Eight battery cells, in two rows of four at 22.5 mm, must be joined electrically at their ends: the square of four at one end of the rows by their plus caps, 10 mm across, the square of four at the other end by their flat minus ends, all at one height. Round each plus cap the rim of the cell's can, which is minus, lies only 0.6 mm lower; a paper ring of 20 x 11 x 0.4 mm covers it. The current from one four to the other is about 25 A while the drone hovers and 126 A at most, and the next cells, also 22.5 mm away, belong to other strips that must stay at least 5 mm off. The battery is sealed in a case without cooling air, and 150 joints of this kind are needed a year.

With no cooling air, the strip must make little heat, so it is plain copper, 0.5 mm thick. It is flat and cut by laser, and stays bare for welding.

All the current crosses the middle, between the two fours. There the strip is 36.5 mm wide, or 18 mm². At 126 A that is 7 A/mm², and over the 22.5 mm between cells it makes only about 0.3 W. In the hover it is about 1.4 A/mm².

The outline is 81.5 x 36.5 mm with 7 mm corners, so it ends 7 mm beyond the axes of the outer cells. That covers the plus caps and leaves 8.5 mm to the next strip. The strip also reaches over the minus rims round the plus caps, so every paper ring must be in place before it is laid on, or it can short the cells.

Over each cell lies a slit of 6 x 1 mm, with one weld spot on either side. The slits run along the current, so they take only 2 mm from the strip's width.

The part in build123d (millimetres):

```python
"""Cell link."""

from build123d import *

CELL_PITCH = 22.5
STRIP_T = 0.5
LINK_R = 7
WELD_SLIT = (6, 1)


def strip_outline(count):
    """Lies on two rows of cells, with a slit between the two weld spots of each."""
    with BuildSketch() as strip:
        RectangleRounded((count - 1) * CELL_PITCH + 2 * LINK_R, CELL_PITCH + 2 * LINK_R, LINK_R)
        with GridLocations(CELL_PITCH, CELL_PITCH, count, 2):
            SlotOverall(*WELD_SLIT, mode=Mode.SUBTRACT)
    return strip.sketch


with BuildPart() as link:
    extrude(strip_outline(4), amount=STRIP_T)

result = link.part
```
